When a robot pushes its charging plug into a car, the push must pass from the plug's stem to a fixed housing, although the stem may tilt 3° any way. Design the piece on the stem's rear end that does this.

Datum: the tilting point, on the axis; distances run backward. The stem ends at 6 mm, 26 mm square, with an 18 mm bore and M3 threads at (±9, ±9). A rubber cable bush, 18 mm across, passes through. The housing's bore is 46 mm across back to 15.5 mm, then narrows in a 45° cone to 35 mm at 21 mm, and stays open behind.

A rubber ring centres the stem, and should not carry the push. Allow for 300 N of push. With 30 kg hanging on the plug, the piece must also stop the tilt soon after 3° by meeting the bore, with 0.8 kN sideways. Sealed space; 120 a year.

A ball in a cone passes a push at any tilt, provided the ball is centred on the tilting point. So the rear of this piece is part of a 27 mm radius sphere about that point. The cone lies 38.5 / √2 = 27.2 mm away, which leaves 0.2 mm square to the cone, or 0.3 mm along the axis. The rubber gives that much, and then metal carries the push.

I turn it from 6061: the dome and the rim need one axis, and the loads are small. It is 15 mm long, from the stem's end to the cone's narrow end.

The rim is 44 mm across, 1 mm clear of the bore all round. Its rear edge is 15.7 mm behind the tilting point, so at 3° it moves out by 0.8 mm and stays free. It touches at a little under 4°, or sooner if the rubber lets the stem shift.

An 18.5 mm bore passes the cable bush. Four 3.4 mm holes take M3 screws from behind; their heads stay within the housing's 35 mm opening.

The model, in build123d:

```python
"""Stem keeper. Its dome is centred on the rubber insert.
The rear face is at z = 0, 21 mm behind the tilting point, and z runs forward to the stem."""

from build123d import *

CLEAR = {2.5: 2.9, 3: 3.4, 4: 4.5, 5: 5.5, 6: 6.6, 8: 9}
INSERT_HUB = (40, 12)
STEM_BORE = 18
KEEPER = (44, 15)
KEEPER_SCREW = 9
DOME_R = 27
LOW, HIGH = (Align.CENTER, Align.CENTER, Align.MIN), (Align.CENTER, Align.CENTER, Align.MAX)
X, Y, Z = Vector(1, 0, 0), Vector(0, 1, 0), Vector(0, 0, 1)
SIDES = (-1, 1)


def rod(d, z0, z1, places=((0, 0),), plane=Plane.XY, mode=Mode.ADD):
    """Cylinders that stand on a plane, between two heights."""
    with Locations(*[plane.location * Pos(x, y, min(z0, z1)) for x, y in places]):
        Cylinder(d / 2, abs(z1 - z0), align=LOW, mode=mode)


def both(*points):
    """Each (x, y) and its mirror images in both axes."""
    return sorted({(i * x + 0, j * y + 0) for x, y in points for i in SIDES for j in SIDES})


def on_z(z, points):
    return [(x, y, z) for x, y in points]


def facing(point, way):
    """The frame at a point whose z looks that way."""
    return Plane(point, x_dir=Y if abs(way.X) > 0.5 else X, z_dir=way).location


def drill(d, depth, points, way):
    """Holes from points on a face that looks that way."""
    with Locations(*[facing(point, way) for point in points]):
        Cylinder(d / 2, depth, align=HIGH, mode=Mode.SUBTRACT)


DOME_AT = KEEPER[1] + INSERT_HUB[1] / 2

with BuildPart() as part:
    rod(KEEPER[0], 0, KEEPER[1])
    with Locations((0, 0, DOME_AT)):
        Sphere(DOME_R, mode=Mode.INTERSECT)
    drill(STEM_BORE + 0.5, KEEPER[1], [(0, 0, KEEPER[1])], Z)
    drill(CLEAR[3], KEEPER[1], on_z(KEEPER[1], both((KEEPER_SCREW, KEEPER_SCREW))), Z)

result = part.part
```
